On the left upright of a laboratory clinostat, the frame's bearing and its end screw are reached through a round hole, which needs a removable cover. Measured from the upright's polished outer skin and the hub's axis, the hole is Ø30, and the screw's Ø9.5 head turns at up to 20 rpm with its top 1.25 mm below the skin's face. Three M3 threads lie on a Ø44 circle, one at the top and the others 120° apart, in a 10 mm plate that starts 1 mm below that face. The cover carries no load, but it is in full view and gets wiped in an incubator at 37 °C and 95 % humidity; 60 are needed a year.

The cap has to hide a Ø30 hole, clear a turning screw head and stay bright in damp air. I turn it from stainless 304 bar and polish it to match the skin.

The screw circle sets the diameter. A countersunk M3 head is 6.7 mm across, so on a Ø44 circle the heads reach Ø50.7. At Ø54 the edge's chamfer leaves a front face of Ø53, with 1.1 mm of metal outside them, and the hole is covered by 12 mm all round. Flush heads leave nothing to catch a cloth.

A thickness of 3 mm takes the 1.7 mm deep countersinks with 1.3 mm left below. The back has a recess Ø28 and 1 mm deep, which raises the gap over the turning screw from 1.25 to 2.25 mm. The outer edge has a 0.5 mm chamfer.

The part in build123d (millimetres):

```python
"""Hub cap."""

import math
from functools import cache
from build123d import *

CAP_D, CAP_T, CAP_PCD, CAP_RECESS = 54, 3, 44, 1
B6001 = (12, 28, 8)
CLEAR = {2.5: 2.9, 3: 3.4, 4: 4.5, 5: 5.5}
SUNK_HEAD = 2.24  # ISO 10642, times the thread's diameter
Z = Vector(0, 0, 1)


def polar(r, angle, about=(0, 0)):
    return about[0] + r * math.cos(math.radians(angle)), about[1] + r * math.sin(math.radians(angle))


def circle_of(d, angles, about=(0, 0)):
    return [polar(d / 2, a, about) for a in angles]


def on_z(z, spots):
    return [(a, b, z) for a, b in spots]


def facing(way, spots):
    """Places at the spots whose z points along way."""
    return [Plane(origin=spot, z_dir=way).location for spot in spots]


def turned(*outline):
    """A solid of revolution about z from (diameter, z) corners; a third number chamfers that corner."""
    corners = [Vector(c[0] / 2, c[1]) for c in outline]
    points = []
    for k, (corner, given) in enumerate(zip(corners, outline)):
        beside = (corners[k - 1], corners[(k + 1) % len(corners)])
        points += [corner + (b - corner).normalized() * given[2] for b in beside] if len(given) > 2 else [corner]
    with BuildPart() as part:
        with BuildSketch(Plane.XZ):
            with BuildLine():
                Polyline(*points, close=True)
            make_face()
        revolve(axis=Axis.Z)
    return part.part


@cache
def countersunk(d, depth):
    head = SUNK_HEAD * d
    return turned((0, 0), (head, 0), (CLEAR[d], (CLEAR[d] - head) / 2), (CLEAR[d], -depth), (0, -depth))


def drill(hole, way, spots):
    """Cuts the hole into the piece in hand at each spot of a face that looks along way."""
    with Locations(*facing(way, spots)):
        add(hole, mode=Mode.SUBTRACT)


CAP_ANGLES = (90, 210, 330)

with BuildPart() as cap:
    add(turned((0, CAP_RECESS), (B6001[1], CAP_RECESS), (B6001[1], 0), (CAP_D, 0), (CAP_D, CAP_T, 0.5), (0, CAP_T)))
    drill(countersunk(3, CAP_T), Z, on_z(CAP_T, circle_of(CAP_PCD, CAP_ANGLES)))

result = cap.part
```
